- Role: the front of a robot's head. It holds two lit eyes, a circuit board and two downward-looking sensors.
- All places in mm from the head's centre: x left, y back, z up.
- Outer form: an ellipsoid about x, half-length 121 and radius 73, cut flat at x ±114, ending at y = 0.
- Rear half: 2.9 mm tapping screws at (±55, 38) and (±70, −36). Its lip reaches 2.5 forward, with its outside 2.6 in from the outer form.
- Eyes, at z −2: lenses 58 wide at x 37 and 36 wide at x −38, edges 4 high. Each has an LED board 30 behind the surface, holes 23 apart.
- Main board: 168 × 42, front face at y −8, holes at (±78, ±15). Plugs are pushed in from behind.
- Sensors: 30 × 15 boards at (±17, −3, −60), holes 25 apart, looking 45° down and 12° outward.
- Ears: 16 × 24 necks at both ends.
- Takes a 25 N push by hand; 100 a year.

One shell with every board's mount grown into it saves brackets and keeps the sensors' angles right. Those mounts point in several directions, so it is sintered in PA12, face down for the better skin, and painted.

The wall is 2.2 mm. Behind each lens a tapering well runs back to its LED board, to keep each eye's light to itself. The board is screwed flat against the well's end, since a gap of even 3 mm there would leak light into the head. The end has a 16 mm opening, and the LEDs and any solder on the board's front must lie within it; that is asked of the board's designer. The lenses drop into bores 0.3 mm wider than they are and rest on a shoulder 2.5 mm wide.

The main board sits on four 6 mm bosses near its corners. Two more posts near mid-width, without screws, back it where plugs are pushed in.

The sensors have slanted seats with a window through the wall, so they screw on square to their line of sight. Four 8 mm bosses with 2.3 mm pilot holes take the screws from the rear half. The seats are cut back near the seam for its lip, and inside the lip they run on 2 mm behind the seam. Each sensor's outer screw hole has its centre only 0.4 mm in front of the seam, so in a seat that ended there the 1.7 mm hole would break out of the edge at its mouth. The 2 mm leave 2.5 mm of plastic behind it.

CAD program (CadQuery, mm):

```python
"""Face shell. The front shell: two light wells, the drop sensors' windows, and bosses for boards and screws"""

import math
import cadquery as cq

SIDES = (1, -1)  # left, right
PILOT = {1.7: 1.3, 2.2: 1.7, 2.9: 2.3, 3.5: 2.8}  # for thread-forming screws
HEAD_A, HEAD_R, HEAD_X, HEAD_WALL = 121, 73, 114, 2.2
EAR_NECK = (16, 24)
EYE_Z, EYE_DEPTH, EYE_SIDE = -2, 30, 4
LARGE_EYE = dict(x=37, d=58, dome=85, proud=1.5)
SMALL_EYE = dict(x=-38, d=36, dome=45, proud=2.5)
HEAD_SCREWS = [(s * x, z) for x, z in ((55, 38), (70, -36)) for s in SIDES]
DROP_AT, DROP_LOOK, DROP_SPLAY, DROP_SENSOR, DROP_OPTICS, DROP_HOLES = (17, -3, -60), 45, 12, (30, 15, 1.6), (14, 7, 6), 25
HEAD_BOARD_Y = -8
HEAD_HOLES = [(s * 78, t * 15) for s in SIDES for t in SIDES]
HEAD_POSTS = [(-1, 17), (-1, -17)]  # they back the board where plugs are pushed in
EYE_HOLES = [(11.5, 0), (-11.5, 0)]


def eye_frame(eye):
    """In the head's frame: on the face, Z outward."""
    y = -HEAD_R * math.sqrt(1 - (eye["x"] / HEAD_A) ** 2)
    out = cq.Vector(eye["x"] / HEAD_A ** 2, y / HEAD_R ** 2, 0).normalized()
    return cq.Plane(origin=(eye["x"], y, EYE_Z), xDir=(-out.y, out.x, 0), normal=out)


def drop_frame(side):
    """A drop sensor's place in the head's frame: it looks along -Z."""
    return cq.Plane(
        cq.Location((side * DROP_AT[0], *DROP_AT[1:]))
        * cq.Location((0, 0, 0), (0, 0, 1), side * DROP_SPLAY)
        * cq.Location((0, 0, 0), (1, 0, 0), DROP_LOOK - 90)
    )


def lens_rim(eye):
    return eye["proud"] - eye["dome"] + math.sqrt(eye["dome"] ** 2 - eye["d"] ** 2 / 4)


def turned(frame, points):
    """A solid of revolution from (radius, height) corners, about the frame's Z."""
    body = cq.Workplane("XZ").polyline(points).close().revolve(360, (0, 0, 0), (0, 1, 0))
    return cq.Workplane(obj=body.val().moved(cq.Location(frame)))


def head_form(inset):
    """The front half of the head."""
    height = HEAD_R + 10
    profile = (
        cq.Sketch()
        .ellipse(HEAD_A - inset, HEAD_R - inset)
        .push([(0, height / 2)])
        .rect(2 * (HEAD_X - inset), height, mode="i")
    )
    return cq.Workplane("XZ").placeSketch(profile).revolve(180, (0, 0, 0), (1, 0, 0))


def ear_notches():
    return (
        cq.Workplane("XY")
        .pushPoints([(s * (HEAD_X - 4), 0) for s in SIDES])
        .box(10, EAR_NECK[0] + 0.3, EAR_NECK[1] + 0.3)
    )


inside = cq.Workplane("XY")
for eye in (LARGE_EYE, SMALL_EYE):
    r, seat = eye["d"] / 2, lens_rim(eye) - EYE_SIDE
    inside = inside.union(
        turned(eye_frame(eye), [(0, 5), (r + 2.2, 5), (r + 2.2, seat - 2), (16, 5 - EYE_DEPTH), (16, -EYE_DEPTH), (0, -EYE_DEPTH)])
    )  # the LED board closes its end
for points, y, d, screw in ((HEAD_SCREWS, 0, 8, 2.9), (HEAD_HOLES, HEAD_BOARD_Y, 6, 2.2)):
    bosses = cq.Workplane("XZ", origin=(0, y, 0)).pushPoints(points).circle(d / 2).extrude(HEAD_R)
    pilots = cq.Workplane("XZ", origin=(0, y, 0)).pushPoints(points).circle(PILOT[screw] / 2).extrude(12)
    inside = inside.union(bosses).cut(pilots)
inside = inside.union(
    cq.Workplane("XZ", origin=(0, HEAD_BOARD_Y, 0)).pushPoints(HEAD_POSTS).circle(3).extrude(HEAD_R)
)
inside = inside.intersect(head_form(HEAD_WALL / 2))

seats = cq.Workplane("XY")
for s in SIDES:
    seats = seats.union(cq.Workplane(drop_frame(s)).rect(DROP_SENSOR[0], DROP_OPTICS[1] + 5).extrude(-24))
lip_room = (  # room for the rear shell's lip
    cq.Workplane("XZ")
    .rect(2 * HEAD_A, 3 * HEAD_R)
    .ellipse(HEAD_A - 2 * HEAD_WALL, HEAD_R - 2 * HEAD_WALL)
    .extrude(3, both=True)
)
seats = seats.cut(lip_room)
seats = seats.intersect(head_form(HEAD_WALL / 2).translate((0, 2, 0)))  # they run on behind the seam, round the outer screw holes

part = head_form(0).cut(head_form(HEAD_WALL)).union(inside).union(seats)
for eye in (LARGE_EYE, SMALL_EYE):
    r, seat = eye["d"] / 2 + 0.15, lens_rim(eye) - EYE_SIDE
    part = part.cut(
        turned(eye_frame(eye), [(0, 6), (r, 6), (r, seat), (r - 2.5, seat), (8, 7 - EYE_DEPTH), (8, -EYE_DEPTH), (0, -EYE_DEPTH)])
    )
    part = part.cut(
        cq.Workplane(eye_frame(eye))
        .workplane(offset=-EYE_DEPTH)
        .pushPoints(EYE_HOLES)
        .circle(PILOT[2.2] / 2)
        .extrude(6)
    )
for s in SIDES:
    part = part.cut(cq.Workplane(drop_frame(s)).rect(DROP_OPTICS[0] + 1, DROP_OPTICS[1] + 1).extrude(-40))
    part = part.cut(cq.Workplane(drop_frame(s)).rarray(DROP_HOLES, 1, 2, 1).circle(PILOT[2.2] / 2).extrude(-6))
part = part.cut(ear_notches())

result = part
```
